Design the side plate of an arched box portal that joins the two track beams of a crawler near its front; each portal has two, so 200 are needed a year. From the ground and the centreline, the beams are 150 mm wide with inner walls at ±550 mm, tops at 347 mm and upper corners rounded to 14 mm. The deck rests on the portal at 760 mm. Two lengthwise tubes, 100 mm wide and 80 mm high, butt against the plate just under that level, centred at ±210 mm. A stump 300 mm wide and 400 mm high must pass beneath, and outboard of ±510 mm the track passes overhead, leaving room up to 450 mm. The portal is 120 mm wide over its plates, is closed above and below by 6 mm strips, and bends with up to 4 kN m.

The plate has to reach from beam to beam in one piece and still leave the arch open, so I laser-cut it whole from 6 mm S355. The arch's underside is at 664 mm, and at 400 mm height the opening is about 419 mm wide.

That leaves a crown 96 mm deep, enough to back the 80 mm height of the lengthwise tubes; only their outer top corners stand about 2 mm past its rounded shoulders. With its twin and the strips it forms a 120 by 96 mm box of 73 cm³, which bears 55 MPa at 4 kN m.

The feet lie on the beams and cover 130 mm of their 150 mm width, so the load goes down onto the beam and not only through a weld on its wall. Their tops are at 423 mm, under the track. Inboard, each foot also drops 22 mm down the beam's wall, with a 14 mm radius round the corner. The arch's upper corners have 50 mm radii, so that the closing strip can be bent to them.

The model, in CadQuery:

```python
"""Front portal plate, drawn lying flat: x runs across from the centreline, y up from the ground and z through the thickness."""

import math
import cadquery as cq

TRACK_X = 625
TUBE = 60
DECK_Z = 820
PLATE = 6
PORTAL_Z = DECK_Z - TUBE
SHOULDER_X, ARCH_X, ARCH_Z, SPLAY = 267, 163, 664, 10
BEAM_TOP = 347
FRONT_FOOT = (325, 423)
FRONT_FOOT_X = 680  # the front feet lie on the beams
SHOULDER_R, KNEE_R = 20, 50  # inside radii of the straps
BEAM_W = 150
BEAM_R = 8
BEAM_X = TRACK_X - BEAM_W / 2  # the inboard wall


def tan(degrees):
    return math.tan(math.radians(degrees))


def both_sides(corners):
    """A symmetric line from its right half."""
    return corners + [(-c[0], *c[1:]) for c in reversed(corners)]


sole, top = FRONT_FOOT

# the portal's upper outline (x, y, radius)
outer_line = both_sides([
    (FRONT_FOOT_X, top),
    (SHOULDER_X + (PORTAL_Z - top) * tan(SPLAY), top, KNEE_R),
    (SHOULDER_X, PORTAL_Z, SHOULDER_R + PLATE),
])

# the outline of the arch and the soles
inner_line = both_sides([
    (BEAM_X, sole),
    (ARCH_X + (ARCH_Z - sole) * tan(SPLAY), sole, KNEE_R + PLATE),
    (ARCH_X, ARCH_Z, KNEE_R),
])

notch = [(BEAM_X, BEAM_TOP, BEAM_R + PLATE), (FRONT_FOOT_X, BEAM_TOP)]  # round the beam's corner
corners = outer_line + both_sides(notch)[2:] + inner_line[::-1] + notch

plate = cq.Workplane("XY").polyline([c[:2] for c in corners]).close().extrude(PLATE)
for c in corners:
    if len(c) == 3:
        x, y, radius = c
        plate = plate.edges("|Z").edges(cq.selectors.NearestToPointSelector((x, y, PLATE / 2))).fillet(radius)

result = plate
```
